Where a loop of sleeved cable, 21 mm thick, lands on a robot's moving rod, it needs a guard on the outside, with somewhere to tie lines that are added later. Distances run along the rod from its lower pivot. Eight M6 posts stand ready on the rod, in pairs at 182, 238, 278 and 318 mm, each 37 mm either side of the centre line, with their ends in one plane. A sheet cover with raised screw heads lies 1.5 mm under that plane, so nothing may stick out inward. The cable comes to its first clip at 210 mm, and the ties belong there. Only knocks and the tug of such lines load the guard. Fitters handle it bare-handed. 1,000 a year.

With only 1.5 mm free underneath, the guard has to be a flat sheet without folds or inserts. I cut it by laser from 2.28 mm DC01; eight posts support it, so it needs no stiffening.

It is 176 mm long and 92 mm wide and covers the rod from 154 to 330 mm. That gives 28 mm of cover ahead of the first posts, on the side where the loop arrives, and 5.7 mm of metal beside each row of holes. The holes are 6.6 mm for M6, which takes up small errors in where the posts stand.

Four slots of 10 × 4 mm lie in a row across the plate at 210 mm, at 6 and 18 mm either side of the centre line. A tie through the outer two holds an added line as thick as the bundle, and the inner two suit a thinner one. Corners have a 6 mm radius. Tumbling takes the burr off all edges, slots included, so that they don't cut ties or fingers. Powder coating follows.

The model, in build123d:

```python
"""Sleeve plate."""

from typing import NamedTuple
from build123d import *

class Holes(NamedTuple):
    """Like holes that go in under a plane. thread: tapped depth. spot: diameter and height of a spot face or counterbore above the plane."""
    plane: Plane
    places: list
    d: float
    depth: float
    thread: float = 0
    spot: tuple = ()
    sink: float = 0
    fine: float = 0
    reamed: bool = False

    @property
    def pitch(self):
        return self.fine or PITCH[self.d]

    def seats(self, lift=0):
        return [self.plane.location * Pos(x, y, lift) for x, y in self.places]


def grid(xs, ys):
    return [(x, y) for x in xs for y in ys]


def facing(origin, way):
    """The plane at origin that looks along way."""
    return Plane(origin, x_dir=(1, 0, 0) if abs(way[0]) < 1e-9 else (-way[1], way[0], 0), z_dir=way)


def side(place, z, way):
    return facing((*place, z), (0, 0, way))


ORIGIN = (0, 0)
PITCH = {4: 0.7, 5: 0.8, 6: 1, 8: 1.25, 10: 1.5, 12: 1.75, 16: 2, 20: 2.5}
CLEAR = {4: 4.5, 5: 5.5, 6: 6.6, 8: 9, 10: 11, 12: 13.5, 16: 17.5, 20: 22}
SHEET = 2.28
REAR_ROD_CLIPS = (210, 570, 930)
SLEEVE_PLATE, SLEEVE_PLATE_X, SLEEVE_POSTS, SLEEVE_PAD = (176, 92), 242, ((182, 238, 278, 318), (-37, 37)), -44


def tapped(plane, places, d, thread, spot=()):
    """Blind tapped holes, drilled three pitches deeper."""
    return Holes(plane, places, d, thread + 3 * PITCH[d], thread, spot)


SLEEVE_POST_HOLES = tapped(side(ORIGIN, SLEEVE_PAD, -1), grid(*SLEEVE_POSTS), 6, 13)
TIE_SLOT, TIE_SPAN = (4, 10), 24

with BuildPart() as plate:
    with BuildSketch():
        with Locations((SLEEVE_PLATE_X, 0)):
            RectangleRounded(*SLEEVE_PLATE, 6)
        with Locations(*SLEEVE_POST_HOLES.places):
            Circle(CLEAR[6] / 2, mode=Mode.SUBTRACT)
        with Locations((REAR_ROD_CLIPS[0], 0)), GridLocations(0, TIE_SPAN / 2, 1, 4):
            Rectangle(*TIE_SLOT[::-1], mode=Mode.SUBTRACT)
    extrude(amount=SHEET)

result = plate.part
```
